- Closes the slot through which rollers enter a crossed roller bearing, and carries the missing piece of raceway.
- Datum: bearing axis, and the ring's rear face at z = 0.
- Slot in the ring: 13 mm wide, floor at z = 5.5. The ring runs from 66 to 85 mm diameter.
- Raceway to continue: 90° groove centred on an 86 mm circle at z = 5.5, for 6 mm rollers, with a 1.1 mm wide relief at its apex.
- In the slot floor: an M2.5 thread at 36.3 mm radius on the slot's centre line, and two 2.01 mm dowels at 36 mm radius, 7° either side, standing 2.8 mm proud.
- A thin moving diaphragm lies 1.2 mm behind the rear face.
- One roller at a time presses on it, up to 1,340 N at 45°.
- Greased; 6,000 a year.

The plug takes the same rolling load as its ring, so it is the same 100Cr6. It is small and has no round outside to chuck, so it is milled from a block. Only the flank is induction hardened: the reamed dowel holes are too small to grind afterwards and must keep their size. The seat is ground flat, then the flank is ground with the plug fitted in its ring, so rollers meet no step.

At 12.9 mm wide it has 0.1 mm of play in the slot, and the dowels alone locate it. Their holes are 2.015 mm, a push fit, and blind, so no dowel can creep out toward the diaphragm. About 1 mm of steel remains beside each.

The screw head sits in a 5 mm counterbore 2.8 mm deep. That sinks a 2.5 mm head 0.3 mm below the rear face and leaves 2.7 mm of steel under it.

The part in FreeCAD (millimetres):

```python
"""Loading plug. A piece of the inner ring's rear lip, with the rear flank of its groove; the origin is on its screw, and +x points away from the ring's centre."""

import FreeCAD as App
import Part
from FreeCAD import Vector
from math import cos, radians, sin, sqrt, tan

SMALL_EDGE = 0.3
INNER_D = 85
INNER_BORE = 66
INNER_Z = 4.5
ROLLER_CIRCLE_D = 86
ROLLER_Z = 10
ROLLER_D = 6
ROLLER_PRELOAD = 0.004  # the rollers are this much tight between their flanks, set by the grade of roller
GROOVE_DEPTH = (ROLLER_D - ROLLER_PRELOAD) / sqrt(2)  # roller circle to the apex of each 90 degree groove
RELIEF_WIDTH = 1.1  # run-out for the grinding wheel at the apex
PLUG_WIDTH = 13  # of the slot; less than two places on the track, so that only one roller at a time bears on the plug
PLUG_PLAY = 0.1  # off the plug
PLUG_R = 36.3  # to its screw
PLUG_CLEAR = 2.7
PLUG_SINK_D = 5
PLUG_SINK_DEPTH = 2.8
PIN_D = 2  # the size of the ring's reamed holes
PIN_R = INNER_BORE / 2 + 1.5 * PIN_D  # about the middle of the land between bore and groove
PIN_ANGLE = 7  # to each side of the screw; the rollers go in between the two
PIN_PRESS = 0.01  # the dowels are ground to p6, so they are this much tight in the ring
PIN_PLAY = 0.005  # a push fit in the plug's reamed holes
PIN_DEPTH = 3.2  # reamed in ring and plug; both holes are blind, so no dowel can creep out to the diaphragm
PIN_DRILL_D = 1.8
PIN_DRILL_DEPTH = 3.8
PLUG_HEIGHT = ROLLER_Z - INNER_Z
PLUG_PIN_BORE = PIN_D + PIN_PRESS + PIN_PLAY


def polar(radius, angle):
    return radius * cos(radians(angle)), radius * sin(radians(angle))


PLUG_PINS = [(x - PLUG_R, y) for x, y in (polar(PIN_R, side * PIN_ANGLE) for side in (-1, 1))]


def section(points):
    """A half section in (radius, z) to revolve."""
    # on the -x side, which keeps the seam of the groove off the plug
    corners = [Vector(-r, 0, z) for r, z in points]
    return Part.Face(Part.makePolygon(corners + corners[:1]))


def vee(z, side):
    """A 90 degree roller groove with its relief: side 1 in the outer ring, -1 in the inner."""
    middle, half = ROLLER_CIRCLE_D / 2, RELIEF_WIDTH / 2
    apex = middle + side * GROOVE_DEPTH
    foot = apex - side * half
    return section([(middle, z - GROOVE_DEPTH), (foot, z - half), (apex, z - half), (apex, z + half), (foot, z + half), (middle, z + GROOVE_DEPTH)])


def dowel_hole(d):
    """A blind reamed hole from z = 0 toward -z, with its chamfer and the point of its drill."""
    core, seat = PIN_DRILL_D / 2, d / 2
    tip = PIN_DRILL_DEPTH + core / tan(radians(59))
    outline = section([(0, 0), (0, -tip), (core, -PIN_DRILL_DEPTH), (core, -PIN_DEPTH), (seat, -PIN_DEPTH), (seat, -SMALL_EDGE), (seat + SMALL_EDGE, 0)])
    return outline.revolve(Vector(0, 0, 0), Vector(0, 0, 1), 360)


centre, width = Vector(-PLUG_R, 0, 0), PLUG_WIDTH - PLUG_PLAY
raceway = vee(PLUG_HEIGHT, -1).revolve(Vector(0, 0, 0), Vector(0, 0, 1), 360).translated(centre)
pin_hole = dowel_hole(PLUG_PIN_BORE)

half = width / 2
inner_r, outer_r = INNER_BORE / 2, INNER_D / 2
inner_x = sqrt(inner_r**2 - half**2) - PLUG_R
outer_x = sqrt(outer_r**2 - half**2) - PLUG_R
profile = Part.Wire([
    Part.LineSegment(Vector(inner_x, -half, 0), Vector(outer_x, -half, 0)).toShape(),
    Part.Arc(Vector(outer_x, -half, 0), Vector(outer_r - PLUG_R, 0, 0), Vector(outer_x, half, 0)).toShape(),
    Part.LineSegment(Vector(outer_x, half, 0), Vector(inner_x, half, 0)).toShape(),
    Part.Arc(Vector(inner_x, half, 0), Vector(inner_r - PLUG_R, 0, 0), Vector(inner_x, -half, 0)).toShape(),
])
plug = Part.Face(profile).extrude(Vector(0, 0, PLUG_HEIGHT))

top_sides = [e for e in plug.Edges if isinstance(e.Curve, Part.Line) and abs(e.CenterOfMass.z - PLUG_HEIGHT) < 1e-4]
plug = plug.makeChamfer(SMALL_EDGE, top_sides)

plug = plug.cut(raceway)
plug = plug.cut(Part.makeCylinder(PLUG_CLEAR / 2, PLUG_HEIGHT))
plug = plug.cut(Part.makeCylinder(PLUG_SINK_D / 2, PLUG_SINK_DEPTH))
for x, y in PLUG_PINS:
    plug = plug.cut(pin_hole.translated(Vector(x, y, PLUG_HEIGHT)))

result = plug
Part.show(result)
```
